Please design the lower housing of a turning phone stand: a white cylinder, 52 mm across at the top, that rides on a ball bearing and holds motor and battery. Heights are in mm from its lower end.

- Base disc, standing still: 47 across at height 0, narrowing to 46.9 at 4.25; its rim ends at 4.55. Inside the rim, 44.5 across, its deck lies at 2.7, which leaves room for the motor plate's screw heads, 3.8 across and 1.7 high. A journal 27 across rises from the deck to the bearing's inner ring. The gap between the rim and this housing holds grease and should be 0.25.
- Bearing, 25 × 32 × 4: underside at 6.3, in this part by its outer ring.
- Motor plate, 47.6 across, underside at 12.4: its spigot, 32.2 across with crush ribs to 32.5, presses on the outer ring. Five bosses reach down to 6.7 on radius 20, at 30, 150, 195, 270 and 345 degrees, for 2 mm screws from below. A notch 2.15 wide lies at 0 degrees.
- Trim ring: sits on the top at 55.3, with a sleeve 48.8 across that reaches 2.5 down and has a notch 1.3 wide at 0 degrees.

A push on the stand loads the bearing with 4.5 N m. Indoor use; 200,000 a year.

A deep cup with a good outside face suits ABS and an injection mould parted at the top rim, where the trim ring hides the line. The wall is 1.5 mm and leans half a degree, so the outside shrinks from 52 mm at the top to about 51 at the bottom and releases cleanly.

The floor is 1.8 mm thick. On it stands the bearing's seat, with a ledge of 30 mm bore under the outer ring and 18 crush ribs that are 0.09 mm tight. Six ribs tie the seat to the outer wall, because the 4.5 N m passes through here. The seat goes on above the bearing to receive the motor plate's spigot.

Below the floor, a skirt of 47.4 to 47.5 mm bore leaves the 0.25 mm grease gap. One long rib inside the wall, 2 mm wide at its foot and tapering upward, fits the notches of both motor plate and trim ring.

CAD program (CadQuery, mm):

```python
"""Lower shell. Its lower end is at z = 10.2, so each z here is 10.2 more than the height from that end."""

import math
import cadquery as cq

DRAFT = 0.5  # polished walls
LEAN = math.tan(math.radians(DRAFT))
CORE_DRAFT = 0.7  # the long rib inside the wall
CLEAR_D = 2.3
RIB_T = 1.2
BEARING_D = 32
BEARING_Z = 16.5
LEDGE_R = 15
BEARING_PRESS, SEAT_RELIEF, CRUSH_RIBS, CRUSH_RIB_R, CRUSH_RIB_H = 0.09, 0.12, 18, 0.6, 2.6  # crush ribs centre the bearing's outer ring
CRUSH_LEAD = 0.5
DISC_R = 23.5
RIM_PLAY = 0.25  # filled with light silicone damping grease, 5 Pa s at most at 5 C: the rim stops the body coasting, and takes a hard push off the bearing
KEY_ROOT_W = 2
BODY_R, BODY_Z, WALL, EDGE_BLEND = 26, 10.2, 1.5, 0.5
RING_Z = 65.5
RING_H = 2
UPPER_Z = RING_Z + RING_H
FLOOR_Z, FLOOR_TOP_Z, SEAT_R, SEAT_TOP_Z, SEAT_MOUTH_R = 15, 16.8, 17.7, 22.1, 16.2
SHELL_KEY_X = 23.5  # the long rib that clocks motor plate and trim ring
PLATE_SCREW_R = 20


def skin_r(z):
    """The outside radius at z: widest at the trim ring, and leaning in from there by the draft"""
    return BODY_R - abs(z - (RING_Z if z <= RING_Z else UPPER_Z)) * LEAN


def polar(r, angles):
    return [(r * math.cos(math.radians(a)), r * math.sin(math.radians(a))) for a in angles]


def level(z):
    return cq.Workplane("XY", origin=(0, 0, z))


PLATE_SCREWS = polar(PLATE_SCREW_R, (30, 150, 195, 270, 345))  # in line with the motor plate's bosses


def crush_ribs(r, root=BEARING_Z, high=CRUSH_RIB_H, count=CRUSH_RIBS, start=90 / CRUSH_RIBS):
    """Round ribs with a lead-in, whose middles stand on a circle of radius r at the height root."""
    rib = (
        cq.Workplane("XZ")
        .polyline([(0, 0), (CRUSH_RIB_R, 0), (CRUSH_RIB_R, high),
                   (CRUSH_RIB_R / 2, high + CRUSH_LEAD), (0, high + CRUSH_LEAD)])
        .close()
        .revolve(360, (0, 0, 0), (0, 1, 0))
        .val()
    )
    return level(root).polarArray(r, start, 360, count).eachpoint(lambda loc: rib.moved(loc), True)


bore_r, seat_r, skirt_r = BODY_R - WALL, BEARING_D / 2 + SEAT_RELIEF, DISC_R + RIM_PLAY - 0.05
floor_r = skin_r(FLOOR_TOP_Z + 0.6) - WALL

shell = (
    cq.Workplane("XZ")
    .polyline([
        (skin_r(BODY_Z) - EDGE_BLEND, BODY_Z), (skin_r(BODY_Z + EDGE_BLEND), BODY_Z + EDGE_BLEND), (BODY_R, RING_Z), (bore_r + 0.3, RING_Z), (bore_r, RING_Z - 0.3),
        (floor_r, FLOOR_TOP_Z + 0.6), (floor_r - 0.6, FLOOR_TOP_Z), (SEAT_R, FLOOR_TOP_Z), (SEAT_R - 0.1, SEAT_TOP_Z), (SEAT_MOUTH_R + 0.4, SEAT_TOP_Z),
        (SEAT_MOUTH_R, SEAT_TOP_Z - 0.4), (seat_r, BEARING_Z), (LEDGE_R + 0.05, BEARING_Z),
        (LEDGE_R, FLOOR_Z + 0.7), (LEDGE_R + 0.05, FLOOR_Z), (skirt_r, FLOOR_Z), (skirt_r + 0.05, BODY_Z + 0.4), (skirt_r + 0.45, BODY_Z),
    ])
    .close()
    .revolve(360, (0, 0, 0), (0, 1, 0))
)
shell = shell.union(crush_ribs((BEARING_D - BEARING_PRESS) / 2 + CRUSH_RIB_R))

floor_ribs = (
    level(FLOOR_TOP_Z)
    .polarArray((SEAT_R + floor_r) / 2, 0, 360, 6)
    .rect(floor_r - SEAT_R + 1, RIB_T)
    .extrude(4, taper=1)
)
shell = shell.union(floor_ribs)

key = (
    level(FLOOR_TOP_Z)
    .center(SHELL_KEY_X - 0.55 + 2.4 / 2, 0)
    .rect(2.4, KEY_ROOT_W)
    .extrude(RING_Z - 0.5 - FLOOR_TOP_Z, taper=CORE_DRAFT)
)
shell = shell.union(key)

shell = shell.cut(level(FLOOR_Z).pushPoints(PLATE_SCREWS).circle(CLEAR_D / 2).extrude(2 * WALL))

result = shell
```
